Acid climbs out of the container through a string of these tubes: two in a canister 400 mm deep, four in a drum 850 mm deep, both measured from the neck's face. Users cut the last one to suit.

Each end pushes by hand into a socket and must seal there. The sockets taper from Ø16.1, 20 mm from the bottom, to Ø15.75 at the bottom. The bottom of the top socket lies 48.5 mm above the neck's face, and tightening the pump can raise it by another 15 mm. Joints hold tube ends 2 mm apart, and the foot on the last tube adds 10 mm.

At least 15 L/min must pass with little loss. The outside sees up to 69 kPa of air, at 0 to 40 °C. We need 80,000 a year.

Length comes from the canister. Two tubes, one 2 mm gap and the 10 mm foot must span 400 + 48.5 + 15 mm, so each needs at least 226 mm. Four in a drum need 224.5. I make them 230 mm, one length for both.

A constant section at 80,000 a year means extrusion, sawn square. HDPE resists dilute acid, stays tough at 0 °C and cuts easily with the user's saw.

The outside is Ø16, sized to between 0 and 0.15 mm over. The socket then squeezes the end by 1.6 to 2.5%, over 14 mm or more of its length, which wedges and seals it without a ring.

A 1.5 mm wall leaves a Ø13 bore. At 15 L/min the liquid moves at 250,000/133 = 1.9 m/s, slow enough for low loss. The ends are plain, so a cut one fits as well as a new one.

The part in CadQuery (millimetres):

```python
"""Dip tube."""

import cadquery as cq

TUBE_D = 16
TUBE_WALL = 1.5
TUBE_L = 230

bore = TUBE_D - 2 * TUBE_WALL

result = cq.Workplane("XY").circle(TUBE_D / 2).circle(bore / 2).extrude(TUBE_L)
```
